Emergency stop buttons sit in the end rails of a ship's deck vehicle, where swinging lashing hooks could hit them. One side of each button is already shielded. Please design the shield for the other side.

The rail is a rolled steel channel, open outward, 124 mm high inside and 52 mm deep from web to flange edge. The button sits at mid-height on the web. Its head is 40 mm across and reaches 40 mm out from the web; its axis is 60 mm from the middle of your piece. Nothing may project beyond the flanges. A palm coming from above must still reach the button easily. Count on a knock of 1 kN sideways at the outer edge, and on constant salt spray. Twenty a year.

The shield has to stand further out than the button without getting in the way of a hand. A flat rib, laser-cut from 10 mm S355 and welded across the channel, does that.

Its lower half is the full 52 mm deep, 12 mm more than the button. From mid-height the front edge slopes back to 26 mm at the top, which opens the way for a palm from above. At the upper edge of the button's head the rib is still 43 mm deep, so a hook that swings past meets the rib first.

A 1 kN knock at the outer edge bends the root by 52 N m. Over 107 x 10 mm that is 29 MPa, even if only the web holds it. The rib is 123 mm high for 1 mm of play, and 8 mm snipes clear the channel's rolled corners.

The model, in CadQuery:

```python
"""Guard rib."""

import cadquery as cq

RAIL_H, RAIL_D, RAIL_T = 140, 60, 8
RIB_T = 10
RIB_PLAY = 1
RIB_SNIPE = 8
RIB_H, RIB_D = RAIL_H - 2 * RAIL_T - RIB_PLAY, RAIL_D - RAIL_T


def rib_outline(top):
    """Stands in the top rail, sniped at its root; top is its depth at the upper flange."""
    return cq.Workplane("XY").polyline([
        (RIB_SNIPE, -RIB_H / 2),
        (RIB_D, -RIB_H / 2),
        (RIB_D, 0),
        (top, RIB_H / 2),
        (RIB_SNIPE, RIB_H / 2),
        (0, RIB_H / 2 - RIB_SNIPE),
        (0, RIB_SNIPE - RIB_H / 2),
    ]).close()


result = rib_outline(RIB_D / 2).extrude(RIB_T)
```
